- Supports the rear of a hoist's drive, on top of a manipulator's column. The brake motor is flanged to a gearbox and would otherwise hang from it.
- Datum: the head plate's top, under the motor's axis. Distances run backward from the column's centre.
- Head plate: steel, 15 mm thick, ends at 200 mm. The gearbox's case stands on it up to 96 mm.
- Motor: 16 kg, from 262 to 570 mm. Its feet lie 129.5 mm up and are 147 mm wide overall, with M8 fixings 125 mm apart at 312 and 412 mm.
- The gearbox's first stage hangs down to 149.5 mm above the plate.
- A head plate bolt stands 83 mm to one side, at 155 mm. Its washer is 20 mm across.
- A separate 8 mm gusset will brace the shelf from below.
- 30 a year.

The feet lie behind the head plate and 129.5 mm above it. One bent plate bridges both distances: a foot on the head plate, a slope of about 47 degrees, and a level top. It passes under the gearbox's first stage and needs no weld at its corners.

- **Material:** S235, 8 mm, laser cut and bent with 12 mm inside radius. It welds readily to the head plate.
- **Top:** 150 mm wide for feet of 147 mm, and it ends at 445 mm, behind the rear fixings.
- **Foot:** cut back to 124 mm. At full width it would overlap the bolt's washer by 2 mm; now 11 mm stay free.
- **Strength:** the motor's 157 N acts about 240 mm behind the lower bend. On the 124 x 8 mm section that gives 38,000 / 1320 = 29 N/mm², even without the gusset.
- **Motor holes:** four of 9 mm. The front pair lies close to the upper bend, so all four are drilled after welding, true to the gearbox.

CAD program (CadQuery, mm):

```python
"""Motor shelf."""

import math
import cadquery as cq

CLEAR = {4: 4.5, 5: 5.5, 6: 6.6, 8: 9, 10: 11, 12: 13.5, 16: 17.5}
COLUMN_TOP = 2270
TOP_T = 15
DRIVE_Z = COLUMN_TOP + 2 * TOP_T
WORM = {110: dict(axis=127.5, high=295, long=252, wide=144, foot=14, holes=(170, 115, 14), hub=155, bore=42, spigot=130, circle=165, tap=10, face=160, flange=170),
        63: dict(axis=72, high=174, long=144, wide=103, foot=8, holes=(100, 85, 8.5), hub=112, bore=25, spigot=80, circle=95, tap=8, face=95, flange=120)}
IEC = {80: dict(shaft=(19, 40), flange=120, spigot=80, circle=100, tap=6, feet=(125, 100, 50, 10), body=156, finned=168),
       71: dict(shaft=(14, 30), flange=105, spigot=70, circle=85, tap=6, feet=(112, 90, 45, 7), body=132, finned=160)}
SPROCKET_Y = -30
SPROCKET_Z = DRIVE_Z + WORM[110]["axis"]
LIFT_STAGE_L = 132
LIFT_STAGE_DROP = 28
LIFT_MOTOR_Y, LIFT_MOTOR_Z = SPROCKET_Y + WORM[110]["face"] + LIFT_STAGE_L, SPROCKET_Z + 110 - LIFT_STAGE_DROP
SHELF_T, SHELF_W, SHELF_Y = 8, 150, (175, 290, 445)
SHELF_H = LIFT_MOTOR_Z - 80 - DRIVE_Z


def motor_feet(frame):
    across, along, first, _ = IEC[frame]["feet"]
    return [(s * across / 2, z) for s in (-1, 1) for z in (first, first + along)]


foot, knee, tip = SHELF_Y
slope = math.atan2(SHELF_H - SHELF_T, knee - foot)
miter = SHELF_T / 2 * math.tan(slope / 2)
inside = 1.5 * SHELF_T
outside = inside + SHELF_T

# Sheet with sharp bends
shelf = (
    cq.Workplane("YZ")
    .workplane(offset=-SHELF_W / 2)
    .polyline([
        (foot - 55, 0),
        (foot + miter, 0),
        (knee + miter, SHELF_H - SHELF_T),
        (tip, SHELF_H - SHELF_T),
        (tip, SHELF_H),
        (knee - miter, SHELF_H),
        (foot - miter, SHELF_T),
        (foot - 55, SHELF_T),
    ])
    .close()
    .extrude(SHELF_W)
)

# Bend radii
for y, z, r in [
    (foot - miter, SHELF_T, inside),
    (foot + miter, 0, outside),
    (knee + miter, SHELF_H - SHELF_T, inside),
    (knee - miter, SHELF_H, outside),
]:
    shelf = shelf.edges(cq.selectors.NearestToPointSelector((0, y, z))).fillet(r)

# The foot is narrower than the shelf
sides = (
    cq.Workplane(cq.Plane((0, foot, SHELF_T / 2), (1, 0, 0), (0, -math.sin(slope), math.cos(slope))))
    .pushPoints([(s * (62 + SHELF_W) / 2, (45 - 80) / 2) for s in (-1, 1)])
    .box(SHELF_W - 62, 45 + 80, 120)
)
shelf = shelf.cut(sides)

# Motor bolts
bolts = (
    cq.Workplane("XY")
    .workplane(offset=SHELF_H - SHELF_T)
    .pushPoints([(x, LIFT_MOTOR_Y + y) for x, y in motor_feet(80)])
    .circle(CLEAR[8] / 2)
    .extrude(SHELF_T)
)

result = shelf.cut(bolts)
```
